Two slim ball bearings support a gear's journal inside a robot wrist. A ring is needed between their inner rings.

- Bearings: 25 × 37 × 7 mm; the inner rings' shoulders are about 29 mm in diameter.
- The outer rings bear on both sides of a housing shoulder 8 mm long, with a 33 mm bore.
- The journal measures 25 mm and turns with the ring.
- An end screw clamps inner rings and spacer together with about 10 kN.
- Clamping must neither load the balls sideways nor leave them loose.
- The ring runs in gear oil.
- One per robot, 400 a year.

Length is what matters: the ring is 8 mm long, equal to the shoulder between the outer rings. Shorter, it would pull the inner rings together under the screw; longer, it would hold them apart.

The bore is 25.1 mm, so it slides over the journal and leaves centring to the bearings. The outside is 28.5 mm. It therefore bears only on the inner rings and clears the housing by 2.25 mm.

That leaves a 1.7 mm wall with 143 mm² of section. Under 10 kN the stress is 70 MPa in the wall and 108 MPa on the end faces, where the chamfers leave 93 mm². Both are low for C45, so no hardening is needed. The ring is turned from bar, with 0.3 mm chamfers that keep burrs off the bearing faces.

The part in FreeCAD (millimetres):

```python
"""Mitre spacer."""

import FreeCAD as App
import Part
from FreeCAD import Vector

MITRE_BACK = 31
MITRE_SPACER_Y = (MITRE_BACK + 7, 46)

# as long as the shoulder between the outer rings
start = Vector(0, 0, MITRE_SPACER_Y[0])
length = MITRE_SPACER_Y[1] - MITRE_SPACER_Y[0]
outer = Part.makeCylinder(28.5 / 2, length, start)
inner = Part.makeCylinder(25.1 / 2, length, start)
spacer_ring = outer.cut(inner)

# chamfer the outer and bore edges at both ends
rims = [e for e in spacer_ring.Edges if isinstance(e.Curve, Part.Circle)]
spacer_ring = spacer_ring.makeChamfer(0.3, rims)

result = spacer_ring
Part.show(result)
```
